Each side of a small robot's torso is closed by a plate that carries the arm. Coordinates are (y rearward, z up) from the leg-turning axes' horn faces.

The arm's horn bolts to the outer face at (-4, 76): a 9.8 mm boss and four M2 threads on a 16 mm circle. It brings 0.85 N m about its axis and up to 0.3 N m of tipping from an outstretched arm.

M2 nuts in the inner frames wait at (18, 15), (18, 86), (34, 28), (34, 86), (-31, 24) and (-11, 89); folds may shift them slightly.

A leg servo ends 0.5 mm inside the plate. Its flat lead, 3.9 by 1.3 mm, leaves that end at (0, 43.5) and must get back inside behind y 22.

Stay above z 6, below z 97 and ahead of y 39. A cover closes the front along (-31, 97), (-51, 74), (-48, 39), (-33, 9). Quantity: 800 a year.

All the mating points lie in one plane, so a flat plate is enough: 1 mm 5052, laser-cut, with no folds. Left and right are the same piece turned over.

At stall each horn screw carries 0.85 / (4 x 0.008) = 27 N. On a 2 mm screw in 1 mm sheet that is 13 MPa of bearing stress, so 1 mm is ample there. The boss gets a 10 mm hole that centres the arm, with 2.2 mm holes round it. The six frame screws get 2.5 mm holes, because their nuts sit on folded flanges.

The servo lead has no room to turn inside. The large front window, from z 12 to 60, lets it straight out, and a 9 mm upright slot centred on y 26 lets it back in. A third window near the front edge only saves mass. About 7 mm of sheet stays between the horn's rim and the large window.

The outline follows the cover's slope and keeps at least 2 mm inside it.

The model, in CadQuery:

```python
"""Side plate. Takes a shoulder horn. Its x is the robot's y."""

import math
import cadquery as cq

SHEET = 1.0
CLEAR_M2 = 2.2
WIDE_M2 = 2.5  # for screws whose place depends on a fold
HORN_CIRCLE = 16
PIVOT_HOLE = 10
HORN_HOLES = [(HORN_CIRCLE / 2 * x, HORN_CIRCLE / 2 * y) for x, y in ((1, 0), (0, 1), (-1, 0), (0, -1))]
SHOULDER_Y = -4
SHOULDER_Z = 76
FLOOR_SCREW = (-31, 24)
WALL_SCREWS = [(18, 15), (18, 86)]
BACK_SCREWS = [(34, 28), (34, 86)]
NECK_SIDE_SCREW = (-11, 89)
SIDE_OUTLINE = [(-26, 8.5, 2), (36, 8.5, 2), (36, 94, 2), (-27, 92, 4), (-41, 73, 5), (-38, 41, 5)]
SIDE_WINDOWS = [[(-18, 15, 3), (10, 15, 3), (10, 57, 3), (-34, 53, 3), (-32, 41, 3)], [(-21, 65, 3), (-21, 86, 3), (-25, 86, 3), (-37, 71, 3), (-36, 64, 3)],
                [(26, 18, 4.5), (26, 80, 4.5)]]


def outline(circles):
    """A closed wire of arcs on these circles and the lines tangent to them."""
    lines = []
    for (x0, y0, r0), (x1, y1, r1) in zip(circles, circles[1:] + circles[:1]):
        turn = math.atan2(y1 - y0, x1 - x0) - math.acos((r0 - r1) / math.hypot(x1 - x0, y1 - y0))
        u, v = math.cos(turn), math.sin(turn)
        lines.append(((x0 + u * r0, y0 + v * r0), (x1 + u * r1, y1 + v * r1)))
    wire = cq.Workplane("XY").moveTo(*lines[0][0])
    for (_, end), (following, _) in zip(lines, lines[1:] + lines[:1]):
        wire = wire.lineTo(*end).tangentArcPoint(following, relative=False)
    return wire.close()


plate = outline(SIDE_OUTLINE).extrude(SHEET)
for window in SIDE_WINDOWS:
    plate = plate.cut(outline(window).extrude(SHEET))

horn_holes = [(SHOULDER_Y + u, SHOULDER_Z + v) for u, v in HORN_HOLES]
screws = [*WALL_SCREWS, *BACK_SCREWS, FLOOR_SCREW, NECK_SIDE_SCREW]
for points, diameter in (
    ([(SHOULDER_Y, SHOULDER_Z)], PIVOT_HOLE),
    (horn_holes, CLEAR_M2),
    (screws, WIDE_M2),
):
    plate = plate.cut(cq.Workplane("XY").pushPoints(points).circle(diameter / 2).extrude(SHEET))

result = plate
```
